- One of two mirrored jaws of a toy claw that picks up blocks and paper balls of 20 g, up to 45 mm across.
- Datum: the heel pin at (0, 0), x toward the tip, y outward. The front pin is at (19.7, −11.5).
- The jaw turns on both pins, on journals 2.6 mm across and 2.2 mm long. Its carrying links lie beneath it.
- With the claw shut, the centreline between the jaws runs through (0, −21.3) and (60, −13.1). The tips should meet on it, at least 45 mm ahead of the front pin; nothing else may touch.
- Up to 5 N outward at the tip, and 15 N at the front pin.
- Outward room: 14 mm from the heel pin.
- The links are 2 mm basswood plywood. 100,000 jaws a year.

To hold round things as well as blocks, the inner edge is hollow, an arc of 46 mm radius. Six pointed teeth, 2.7 mm high and 10° apart on that arc, add bite. The tip at (70, −11.7) reaches the centreline just before the foremost tooth.

The same 2 mm plywood as the links suits the journals and gives teeth without short grain. Laser cutting makes the outline and both 2.8 mm running holes without a die.

The back is an arc of 68 mm radius, so the jaw is about 9 mm deep in the middle and tapers forward. A 5 N push at the tip stresses it there to only about 5 MPa.

The thinnest wood is at the knee below the front hole, 1.2 mm after its 4.5 mm rounding. That is the place to watch in tests.

The part in build123d (millimetres):

```python
"""Jaw."""

from build123d import *

SHEET = 2  # basswood plywood, sanded to this or up to 0.1 over
JOURNAL_D = 2.6
RUN_HOLE_D = JOURNAL_D + 0.2
JAW_PIN = (19.7, -11.5)
JAW_HEEL = ((-3.2, -2.1), (-2.8, 3.9))
JAW_WAIST, JAW_SHOULDER, JAW_TIP, JAW_KNEE = (14, 0.7), (66.8, -3.7), (70, -11.7), (19.5, -15)
JAW_BACK_R, JAW_GUM_R, JAW_HEEL_R, JAW_WAIST_R, JAW_KNEE_R = 68, 46, 2.5, 10, 4.5
TEETH, TOOTH_H, TOOTH_W, TOOTH_PITCH, FIRST_TOOTH = 6, 2.7, 3.7, 10, 65.5  # pitch and first tooth in degrees


def corners(sketch, *points):
    return [sketch.vertices().sort_by_distance((x, y, 0))[0] for x, y in points]


with BuildPart() as jaw:
    with BuildSketch() as plan:
        with BuildLine():
            Polyline(JAW_KNEE, *JAW_HEEL, JAW_WAIST)
            back = RadiusArc(JAW_WAIST, JAW_SHOULDER, JAW_BACK_R)
            TangentArc(JAW_SHOULDER, JAW_TIP, tangent=back % 1)
            gum = RadiusArc(JAW_KNEE, JAW_TIP, JAW_GUM_R)
        make_face()
        fillet(corners(plan, *JAW_HEEL), JAW_HEEL_R)
        fillet(corners(plan, JAW_WAIST), JAW_WAIST_R)
        fillet(corners(plan, JAW_KNEE), JAW_KNEE_R)
        with Locations(gum.arc_center):
            with PolarLocations(JAW_GUM_R, TEETH, FIRST_TOOTH, TEETH * TOOTH_PITCH):
                Polygon((-TOOTH_H, 0), (0, -TOOTH_W / 2), (0, TOOTH_W / 2), align=None)
    extrude(amount=SHEET)
    with Locations((0, 0), JAW_PIN):
        Hole(RUN_HOLE_D / 2)

result = jaw.part
```
